The front end of a crawler's side rail sticks out ahead of its first cross member and carries the drive. Design the member that stops it swinging sideways.

Datum: x from the machine's middle, y rearward from the sprocket axis, z from the ground, in mm.

- Cross member: front face at y = 410, from x = 520 to 650 and z = 200 to 280.
- Rail: inboard face at x = 650, running forward to y = 145, z = 200 to 280.
- Both have 10 mm corner radii; the part's ends must land on the flats.
- The drive motor fills the space ahead of y = 60.
- Load: 2.7 kN sideways at y = 0, either way, from scuffing in a turn. The drive's mount passes it to the rail's front end.
- Outdoors, in mud and thrown stones.
- Needed: 240 a year.

A strut across the corner works in plain tension and compression, which takes less steel than a deeper rail. S355 box tube, 50 x 50 x 4, needs only two mitre cuts on the saw.

It runs at 52° from the cross direction. It starts at x = 530 on the cross member and meets the rail with its centre at y = 297, so it supports the rail 113 mm ahead of the cross member. Its axis is 143 long.

Taking moments where the cross member's axis meets the rail, the strut has a lever of 94 mm. The force is 2.7 x 450 / 94 = 12.9 kN. Over 695 mm² that is 19 MPa, and at this length buckling is no concern.

Being 50 high, it fits within the 60 mm flats of both neighbours. A 6 mm vent in one side wall lets gas out as the ends are welded shut. Left open, 18 mm above the tube's inside floor, it would let water and mud in and keep them there. So it is closed with a spot of weld once the tube has cooled, before painting. It is in the wall that faces away from the corner, where a torch has a clear way to it.

CAD program (OpenSCAD, mm):

```openscad
// Brace. The origin is the middle of its axis, 245 above the ground; z runs level from the cross member to the rail, and x level into their corner.

$fn = 96;

GAUGE = 1520;
SMALL_TUBE = 50;
SMALL_WALL = 4;
SMALL_R = 8;
VENT_D = 6;  // closed with a spot of weld once the tube has cooled
BRACE_X = 530;
BRACE_ANGLE = 52;
RAIL_W = 40;
RAIL_GAP = 140;
RAIL_X = GAUGE / 2 - RAIL_GAP / 2 - RAIL_W;  // face that takes the outriggers
eps = 0.01;

module rounded_rectangle(w, h, r) {
    offset(r = r)
        square([w - 2 * r, h - 2 * r], center = true);
}

// Box tube along z, `length` long on its axis; a mitre moves a cut by its tangent times x.
module sawn_tube(w, h, wall, r, length, start = 0, end = 0) {
    intersection() {
        linear_extrude(height = length + 2 * w, center = true)
            difference() {
                rounded_rectangle(w, h, r);
                rounded_rectangle(w - 2 * wall, h - 2 * wall, r - wall);
            }
        rotate([90, 0, 0])
            linear_extrude(height = 2 * h, center = true)
                polygon([
                    [-w, -length / 2 - w * tan(start)],
                    [w, -length / 2 + w * tan(start)],
                    [w, length / 2 + w * tan(end)],
                    [-w, length / 2 - w * tan(end)]
                ]);
    }
}

BRACE_L = (RAIL_X - BRACE_X - SMALL_TUBE / 2 / sin(BRACE_ANGLE)) / cos(BRACE_ANGLE);

difference() {
    sawn_tube(SMALL_TUBE, SMALL_TUBE, SMALL_WALL, SMALL_R, BRACE_L, 90 - BRACE_ANGLE, -BRACE_ANGLE);
    // the brace's vent faces away from the corner, for the torch
    rotate([0, -90, 0])
        cylinder(d = VENT_D, h = SMALL_TUBE / 2 + eps);
}
```
